A quadcopter's body has separate nose and tail plates on each side, and they need tying together at the bottom. The part lies flat against their outer faces.

Take the floor, midway between nose and tail, as datum. Each plate offers an M3 screw 17 mm from the middle and 4.5 mm up. A horizontal plate passes over the part with its underside 9 mm up. It is loose by 0.2 mm in its slots and must be held up against their tops. Nothing may reach below the floor line, as the body stands on it.

Allow 74 N of push or pull between the screws, half of the camera's pull in a hard stop. We need 600 a year, for use on wet ground.

This is a short tie with one working edge. I rout it from 2.5 mm phenolic laminate, 43 mm long, with 3.2 mm holes 34 mm apart.

The top edge is straight and 9 mm above the floor, where it meets the horizontal plate. The holes leave 0.1 mm of play round the screws, so the tie must be pushed up against that plate while the screws are tightened; their grip then holds both there. The ends are rounded and reach the floor line. Between them the underside rises to 4 mm, which leaves a bar 5 mm deep.

The bar's centre is 2 mm above the screws, so a pull also bends it. That gives 74 / 12.5 = 6 MPa of tension and 148 / 10.4 = 14 MPa of bending, 20 MPa together. The laminate bears several times that.

The part in build123d (millimetres):

```python
"""Link. Ties nose to tail; its top edge holds the belly plate up against the top of its slots.
Drawn lying on its face: x runs from nose to tail, y is the height above the floor."""

from build123d import *

SIDE_T = 2.5
M3_CLEAR = 3.2
BELLY_Z = 9
KEEL_Z = 4.5
LINK_Y = 17
LINK_BAR_Z, LINK_BAR_Y = 4, 11


def outline(corners):
    """A face through corners (x, y, radius), each rounded by its radius."""
    with BuildSketch(mode=Mode.PRIVATE) as face:
        with BuildLine():
            FilletPolyline([c[:2] for c in corners], radius=[c[2] for c in corners], close=True)
        make_face()
    return face.sketch


def about_y(corners):
    return corners + [(-x, y, r) for x, y, r in reversed(corners) if x]


end, top = LINK_Y + KEEL_Z, BELLY_Z
with BuildPart() as link:
    extrude(outline(about_y([(LINK_BAR_Y, LINK_BAR_Z, 3), (LINK_Y - 2, 0, KEEL_Z), (end, 0, KEEL_Z - 0.2), (end, top, KEEL_Z - 0.2)])), SIDE_T)
    with Locations((LINK_Y, KEEL_Z), (-LINK_Y, KEEL_Z)):
        Hole(M3_CLEAR / 2)

result = link.part
```
